- Where a spray hose leaves a drone's arm tube, this part keeps the slot's edge off the hose. It also stops a sliding lock sleeve before it strikes the hose.
- Datum: the tube's axis and the slot's middle.
- Tube: 40 mm outside, 37 mm bore. The slot in its underside is 20 mm along the tube and 9.5 mm wide, with round ends.
- Hose: 6 mm outside, passing the slot's middle at 56 degrees to the tube's axis.
- Sleeve: slides along the tube by hand; its end has a 41.5 mm bore and is 52 mm across.
- It must go in from outside and stay without glue.
- Exposed to rain, sunlight and spray chemicals.
- 1,200 a year.

EPDM stands weather and stretches enough to snap in, so this is one pressed rubber piece. The mould parts in the rim, and the inner lip strips off it.

The neck is 0.5 mm larger than the slot in length and width, so it is squeezed all round. A lip reaches 0.8 mm past the slot's edge inside the tube and holds the guard in. It is 2 mm thick at the slot's ends and, as the bore curves, thins to 1.15 mm along the sides.

Outside, a 3 mm wide rim stands 3.5 mm proud. The sleeve's end clears the tube by only 0.75 mm, so it runs squarely into the rim.

The eye is 12.5 x 6.5 mm. Through 7 mm of rubber a 6 mm hose at 56 degrees needs 7.2 + 4.7 = 11.9 mm of length.

The part in build123d (millimetres):

```python
"""Hose guard."""

from build123d import *

GROMMET_LIP = 0.8
TUBE_D, TUBE_BORE = 40, 37
HOSE_SLOT = (20, 9.5)
GUARD_RIM, GUARD_PROUD, GUARD_LIP_T, GUARD_EYE = 3, 3.5, 2, (12.5, 6.5)
BUSH_GRIP = 0.5
CUT = Mode.SUBTRACT


def oval(size, grow=0):
    with BuildSketch() as sketch:
        SlotOverall(size[0] + grow, size[1] + grow)
    return sketch.face()


top = GUARD_LIP_T - TUBE_BORE / 2
with BuildPart() as guard:
    extrude(Pos(0, 0, -TUBE_D / 2 - GUARD_PROUD) * oval(HOSE_SLOT, 2 * GUARD_RIM), 2 * GUARD_PROUD)
    fillet(guard.edges().group_by(Axis.Z)[0], 1)
    Cylinder(TUBE_D / 2, TUBE_D, rotation=(0, 90, 0), mode=CUT)
    extrude(Pos(0, 0, top) * oval(HOSE_SLOT, BUSH_GRIP), -2 * GUARD_LIP_T - 1)
    with BuildPart():  # the lip inside the tube
        extrude(Pos(0, 0, top) * oval(HOSE_SLOT, 2 * GROMMET_LIP), -2 * GUARD_LIP_T)
        Cylinder(TUBE_BORE / 2, TUBE_D, rotation=(0, 90, 0), mode=Mode.INTERSECT)
    extrude(oval(GUARD_EYE), -TUBE_D, mode=CUT)

result = guard.part
```
